- Job: one of the two long walls of a lute's four-walled sound box. 600 a year.
- Datum: the box's centre; x outward, z up, y through the depth.
- Skins: one on each face, 94 mm apart. Their outline is an arc through x 90, z 0 and the corners x 78, z ±89. They are pulled over the outer rims, glued down the outside for 19 mm, and draw each rim inward with 7 N/mm.
- End walls, glued on: each offers a face at x 72 from z 82 to 87, a ledge at z 87 from x 72 to 76, then a 45-degree mitre outward. The lower end mirrors this.
- Arm cover: its inside passes at x 104 at mid-height.
- Rooms vary from 30 to 80 % humidity.

The skins load this wall like a beam: 14 N/mm in all over the 174 mm between the end walls' ledges. Counted as a flat plate 94 × 12 mm, it would see 14 × 174² / 8 / 2,256 = 23 MPa, which rosewood bears. The real wall is stiffer: 12 mm at the rim and 19 mm in the middle, because the outside arches out by 10 mm and the inside is dished by only 3 mm. That leaves 4 mm to the arm cover.

It is routed on the inside first. The two flats at x 72 then lie on the table while the outside is cut. They also take the end walls' 5 mm faces, so each corner locates itself and has more glue area than a bare mitre. The outer rims are rounded to 2 mm, so that the skin is not pulled over a sharp edge.

The model, in CadQuery:

```python
"""Side."""

from math import sqrt
import cadquery as cq

FACE_W = 180
CORNER_X = 78
CORNER_Z = 89
BULGE = 10
BODY_D = 94
WALL, HOLLOW = 12, 3  # thickness at the rim, and dish of the inner faces
STEP_X = 72
STEP_Z = 87
RIM_R = 2


def arc_radius(half_chord, rise):
    return (half_chord**2 + rise**2) / (2 * rise)


SIDE_R = arc_radius(CORNER_Z, FACE_W / 2 - CORNER_X)
MITRE = CORNER_Z - CORNER_X


def barrel(half, radius, bulge, depth=BODY_D):
    """All that lies behind a wall's face toward +x. The face is arched both ways."""
    axis, over = half - radius, arc_radius(BODY_D / 2, bulge)
    rim = half + bulge - over + sqrt(over**2 - depth**2 / 4)
    return (
        cq.Workplane("XY")
        .moveTo(rim, -depth / 2)
        .threePointArc((half + bulge, 0), (rim, depth / 2))
        .lineTo(axis, depth / 2)
        .lineTo(axis, -depth / 2)
        .close()
        .revolve(360, (axis, 0, 0), (axis, 1, 0))
        .rotate((axis, 0, 0), (axis, 1, 0), 180)  # keeps the seam off the wall
    )


def wall(half, radius, joint):
    """A dished wall toward +x, between the outline of its joint and the mirror image."""
    return (
        cq.Workplane("XZ")
        .polyline([(x, -z) for x, z in joint] + joint[::-1])
        .close()
        .extrude(BODY_D, both=True)
        .intersect(barrel(half, radius, BULGE))
        .cut(barrel(half - WALL, radius - WALL, HOLLOW, depth=BODY_D + 2))
    )


def rims(part):
    """The two edges of a wall that the skins are pulled over."""
    return part.edges().filter(lambda e: e.Length() > 1.5 * BODY_D)


side = wall(FACE_W / 2, SIDE_R, [(STEP_X, STEP_Z), (STEP_Z - MITRE, STEP_Z), (FACE_W, FACE_W + MITRE)])

result = rims(side).fillet(RIM_R)
```
